Half of a folding two-blade propeller for a spraying drone, turning counterclockwise seen from above.
- It swings on an upright post 23 mm from the rotor's axis, through a bronze bush of 12.04 mm outside diameter and 8 mm length that is pressed into the blade.
- Washers of 18 mm below and 20 mm above leave 8 mm of height at the pivot.
- The next rotor's axis is 666 mm away, with an equal propeller. Keep the tip within 310 mm of the rotor's axis.
- Lift: 18 N hovering at 4,100 rpm, 37 N at 5,800 rpm.
- Centrifugal pull at 5,800 rpm: 1.8 kN for a blade of 37 g.
- Spray, sun, and knocks in folding.
- Both blades of a propeller must match in weight.
- 800 a year.

A twisted blade needed 800 times a year, each like the last, suits an injection mould. PA6-GF30 is tough enough for knocks.

The blade reaches 269 mm from its pivot, so the propeller is 584 mm across and clears its neighbour by 82 mm. The chord peaks at about 46 mm. Pitch falls from 17° at 80 mm to 7° at the tip, as the air meets the outer blade faster. Both edges are 1 mm thick, which fills in the mould.

The root is a flat eye 32 mm across and 4.4 mm thick, with an 8 mm high boss round the 12 mm bore. Across the bore that leaves 107 mm², so 1.8 kN pulls with 17 MPa. Lift at full speed bends hardest where the blade leaves the eye, 27 mm wide and 4.2 mm thick: 37 N about 160 mm further out, on a section modulus of 46 mm³, could add about 130 MPa if the pull did not straighten the blade. Damp PA6-GF30 breaks at about 110 MPa, so the blade relies on that straightening. That needs a spin test. Blades are weighed and paired.

CAD program (CadQuery, mm):

```python
"""Blade CCW. The pivot's axis is z, with z = 0 at half the boss's height; the blade runs along x, and unfolded it has the rotor's axis at x = -23."""

from math import radians, tan
import cadquery as cq

ROOT_BORE = 12
ROOT_BOSS = 17.4
ROOT_T = 8
ROOT_R = 16
ROOT_WEB = 4.4
BLADE = ((9.5, 25, 4.2, 0), (26, 30, 4.3, 2), (50, 39, 4.1, 13), (80, 44, 3.7, 17), (120, 44, 3.2, 14), (160, 42, 2.8, 11),
         (200, 39, 2.4, 9), (235, 35, 2.1, 8), (257, 29, 1.8, 7), (269, 17, 1.6, 7))  # span from the pivot, chord seen from above, upright thickness, pitch angle
BLADE_EDGE = 1


def aerofoil(span, chord, thickness, angle, sense):
    """A blade's section; its leading edge lies toward sense * y."""
    at = lambda along, up: (sense * along * chord, along * chord * tan(radians(angle)) + up)
    edge, swell = BLADE_EDGE / 2, thickness - BLADE_EDGE
    crown = 0.5 + 0.25 * min(angle / 7, 1)  # even at the root, cambered beyond it
    return (
        cq.Workplane("YZ", origin=(span, 0, 0))
        .moveTo(*at(0.5, edge))
        .spline([at(0.4, edge + 0.6 * crown * swell), at(0.15, edge + crown * swell), at(-0.2, edge + 0.7 * crown * swell), at(-0.5, edge)], includeCurrent=True)
        .lineTo(*at(-0.5, -edge))
        .spline([at(0.15, -edge - (1 - crown) * swell), at(0.5, -edge)], includeCurrent=True)
        .close()
        .val()
    )


def blade(sense):
    """Blades are weighed and fitted in pairs that agree within 0.05 g."""
    span = cq.Solid.makeLoft([aerofoil(*row, sense) for row in BLADE])
    web = cq.Workplane("XY").circle(ROOT_R).extrude(ROOT_WEB / 2, both=True)
    boss = cq.Workplane("XY").circle(ROOT_BOSS / 2).extrude(ROOT_T / 2, both=True)
    bore = cq.Workplane("XY").circle(ROOT_BORE / 2).extrude(ROOT_T, both=True)
    return cq.Workplane(obj=span).union(web).union(boss).cut(bore)


def make_blade_ccw():
    return blade(1)


result = make_blade_ccw()
```
